- Running wheel of a cutting gantry that rolls on flat, hardened steel rail (450 HB).
- Carries up to 2,500 N at 20 m/min, through grit and cutting dust.
- The axle stands still, 50 mm above the rail.
- It turns on two 6204 bearings (20 × 47 × 14 mm). A 4 mm spacer sits between their inner rings.
- Measured from the wheel's middle plane, the rail ends 17.6 mm to one side, and a toothed rack stands 21.6 mm to the other.
- Side guidance comes from other rollers.
- 120 a year.

The axle height fixes the diameter at 100. The rail's edge allows about 35 of width, and two 14 mm bearings with their spacer fill 32, so the wheel is 32 wide and flush with its bearings. It needs no flange, since other rollers steer.

Contact pressure is low: 2,500 N on a 30 mm tread gives about 245 MPa. Grit is the real enemy, so the wheel is 16MnCr5, case hardened and ground on the tread.

The outer rings turn with the wheel under a load that always points down, and they would creep in a loose seat. The seats are therefore 0.02 under size for a press fit. Hardening can warp them by more than that, so they are turned to size after it. A 4 mm rib, bored 41, stops both rings and clears the inner ones. It matches the spacer, so tightening the axle does not load the balls sideways. The wheel is turned from both sides.

The part in CadQuery (millimetres):

```python
"""Wheel."""

import math
import cadquery as cq

WHEEL_D = 100
WHEEL_W = 32
WHEEL_RIB_D = 41
WHEEL_PRESS, WHEEL_CORNER = 0.02, 0.8
WHEEL_BEARING = (20, 47, 14)


def turned(profile):
    """A round piece, from (diameter, z) points."""
    points = [(d / 2, z) for d, z in profile]
    return cq.Workplane("XZ").polyline(points).close().revolve(360, (0, 0, 0), (0, 1, 0))


def wheel_profile():
    """Both bearings are pressed in against the rib."""
    seat, rib, half, edge = WHEEL_BEARING[1] - WHEEL_PRESS, WHEEL_W / 2 - WHEEL_BEARING[2], WHEEL_W / 2, 1
    side = [(WHEEL_D, half - edge), (WHEEL_D - 2 * edge, half), (seat + 2 * edge, half), (seat, half - edge), (seat, rib), (WHEEL_RIB_D, rib)]
    return side + [(d, -z) for d, z in side[::-1]]


def make_wheel():
    seat, rib = wheel_profile()[4]
    return (
        turned(wheel_profile())
        .edges("%CIRCLE")
        .filter(lambda e: abs(e.Center().z) < rib + 0.1 and math.isclose(e.radius(), seat / 2))
        .fillet(WHEEL_CORNER)
    )


result = make_wheel()
```
